Water and nitrogen enter a rinse chamber through the upright face of a hub at its back. This part must turn the flow down to the bottom wall, so that it does not strike the wafers in front.

Take the inlet's centre on the hub face as datum.
- The hub offers a seat 12.9 mm in diameter and 1.5 mm deep, with a chamfer for welding.
- The wafer carrier starts 85 mm in front of the hub face.
- The bottom wall is 166 mm below the datum. Keep 60 mm free above it for a wiping hand.
- That hand may push the free end with 150 N in any direction, while the chamber is still at 90 °C. No permanent bend is allowed.
- Up to 8.5 L/min of deionized water passes.

120 are needed each year.

The seat suits standard 12.7 mm tube, and 316L stands up to hot deionized water and welds well. One right angle on a draw bender does the whole job without a joint.

The bend radius is 38 mm, three diameters. The outlet leg's centreline is 56 mm from the hub face, so the tube's front reaches 62 mm and stays clear of the carrier. That leaves 19.5 mm of straight tube at the root, one and a half diameters, for the bender to grip.

The outlet is 95 mm below the datum, 71 mm above the wall.

The push sets the wall thickness. Its longest lever to the root is √(95² + 56²) = 110 mm, which gives 16.5 N m. With a 2.1 mm wall that is 103 MPa, against a hot yield of 145. A 1.24 mm wall would reach 142 MPa and leave no margin.

The model, in CadQuery:

```python
"""Bent tube. It passes the hub's face at the origin and points down, along +x; the wafers lie toward -z."""

import cadquery as cq

SEAT_DEPTH = 1.5
TUBE_D = 12.7
TUBE_WALL = 2.1  # 0.083 inch, to bear a hand's push on the free tip
BEND_R, TUBE_REACH, TUBE_EDGE = 38, 95, 0.2
TUBE_HEIGHT = 56  # leaves the bender a straight end to grip

path = (
    cq.Workplane("XZ")
    .moveTo(0, SEAT_DEPTH)
    .lineTo(0, BEND_R - TUBE_HEIGHT)
    .tangentArcPoint((BEND_R, -TUBE_HEIGHT), relative=False)
    .lineTo(TUBE_REACH, -TUBE_HEIGHT)
)
tube = (
    cq.Workplane("XY", origin=(0, 0, SEAT_DEPTH))
    .circle(TUBE_D / 2)
    .circle(TUBE_D / 2 - TUBE_WALL)
    .sweep(path)
)
rims = [end.outerWire().Edges()[0] for end in tube.faces("%PLANE").vals()]
tube = tube.newObject(rims).chamfer(TUBE_EDGE)

result = tube
```
